- In a vibratory bowl, sleeves climb a track along the wall. Only those standing singly may reach the outlet; this part returns the others to the bowl.
- Sleeve: 19 mm diameter, 16 mm high, or 17 mm with a proud liner. Lying down it is 19 mm high; two stacked are at least 32 mm.
- Track: from 187.3 to 212.3 mm radius about the bowl axis, climbing at 1.7°, open above.
- Bowl wall: inside radius 212.5 mm, stainless steel, the only place to attach.
- Load: a few 26 g parts pushing gently, at 50 Hz vibration, with oil.
- The setting does not change, as the machine runs one part. Build rate: ten a year.

Height alone separates the parts: 17 mm may pass and 19 mm may not. The blade is therefore flat underneath and is welded 18 mm above the track, tilted with its climb. An adjustable blade would suit several parts, but here it could only drift.

It is laser-cut from 4 mm stainless plate. The outer edge follows the wall at 212.4 mm radius, which gives about 40 mm of weld.

The working edge starts close to the wall and slants inward by 24 mm over the 40 mm length. A part that is too high slides along it instead of jamming. At its end the blade reaches in to 186.6 mm radius, 0.7 mm past the track's inner edge, so the part's centre is pushed off the track and it drops back into the bowl.

The model, in CadQuery:

```python
"""Bowl wiper. About the bowl's axis; parts come from +y."""

import cadquery as cq

BOWL_R = 212.5
WIPER = (27, 40, 4)

reach, length, t = WIPER
wiper = (
    cq.Workplane("XY")
    .polyline([
        (BOWL_R - reach, -length / 2),
        (BOWL_R, -length / 2),
        (BOWL_R, length / 2),
        (BOWL_R - 3, length / 2),
    ])
    .close()
    .extrude(t)
    .intersect(cq.Workplane("XY").circle(BOWL_R - 0.1).extrude(t))
)

result = wiper
```
